A driverless forklift carries its computers in a box high up behind the mast. This part forms the box's front, top and underside. Depths run back from the front face, widths from the centreline.

- The box fits between two uprights 840 mm apart.
- A door frame, 840 x 438 mm outside, closes the back at a depth of 165 mm. End plates close the sides.
- The electronics, 8 kg on a plate, hang on four 16 mm bosses inside the front.
- Units on M16 stems stand on top: lamps at 115 mm deep, 385 either side, and 44 deep, 326 either side; an aerial at 50 deep, 385 left.
- Units on M16 stems hang below: sensors at 35 deep, 335 either side; a sounder at 70 deep, 140 left.
- Frost and dripping meltwater must stay out.

Meltwater drips onto the top and runs down the front, so I want no joint along that edge. One sheet folded twice into a U gives front, top and underside with plain bends between them. Only the seams at the ends and the door frame are left to weld.

The U is 438 mm high, 165 mm deep and 840 mm long, which meets the door frame and fills the space between the uprights. DC01 folds cleanly and takes powder coating. At 2 mm it carries 8 kg on four welded bosses without trouble, and the end plates and frame stiffen its edges. The inside bend radius is 2 mm, equal to the sheet.

Eight 16.5 mm holes take the M16 stems, five on top and three below. They are laser-cut in the flat blank, before folding. With two bends in one direction, a brake and standard tools are all it needs, which suits 200 a year.

The part in OpenSCAD (millimetres):

```openscad
/*
Box wrap, drawn lying on its front face at z = 0: depth runs to +Z, the box's top is at +X and its left, seen from the door, at +Y.

BOX_BACK, BOX_FRONT and the first number of each unit's place are positions along the truck, forward positive; the depth is BOX_FRONT less that number.
*/

$fn = 96;
eps = 0.01;

HALF_W = 420;
BOX_BACK = -895;
BOX_FRONT = -720;
BOX_H = 438;
BOX_T = 2;
BOX_END_T = 6;
FRAME_X = BOX_BACK + 2 * BOX_T;
BOX_DEEP = BOX_FRONT - FRAME_X - BOX_END_T;
TOP_LAMPS = [for (s = [-1, 1], p = [[-835, 385], [-764, 326]]) [p[0], s * p[1]]];
AERIAL = [-770, 385];
SONARS = [[-755, -335], [-755, 335]];
SOUNDER = [-790, 140];

// A rectangle from y = 0 up, with its two lower corners rounded.
module round_bottomed(width, height, r) {
    hull() {
        for (s = [-1, 1])
            translate([s * (width / 2 - r), r]) circle(r);
        translate([-width / 2, height - 1]) square([width, 1]);
    }
}

// A folded or rolled U that stands on y = 0.
module u_section(width, leg, t, r) {
    difference() {
        round_bottomed(width, leg, r + t);
        translate([0, t]) round_bottomed(width - 2 * t, leg - t + eps, r);
    }
}

// Holes along X, through the side at x.
module holes(d, spots, x, reach) {
    translate([x, 0, 0])
        rotate([90, 0, 90])
            for (p = spots)
                translate([p[1], BOX_FRONT - p[0], -reach])
                    cylinder(d = d, h = 2 * reach);
}

module box_wrap() {
    difference() {
        rotate([90, 0, 0])
            linear_extrude(height = 2 * HALF_W, center = true)
                u_section(BOX_H, BOX_DEEP, BOX_T, BOX_T);
        holes(16.5, concat(TOP_LAMPS, [AERIAL]), BOX_H / 2, 5);
        holes(16.5, concat(SONARS, [SOUNDER]), -BOX_H / 2, 5);
    }
}

box_wrap();
```
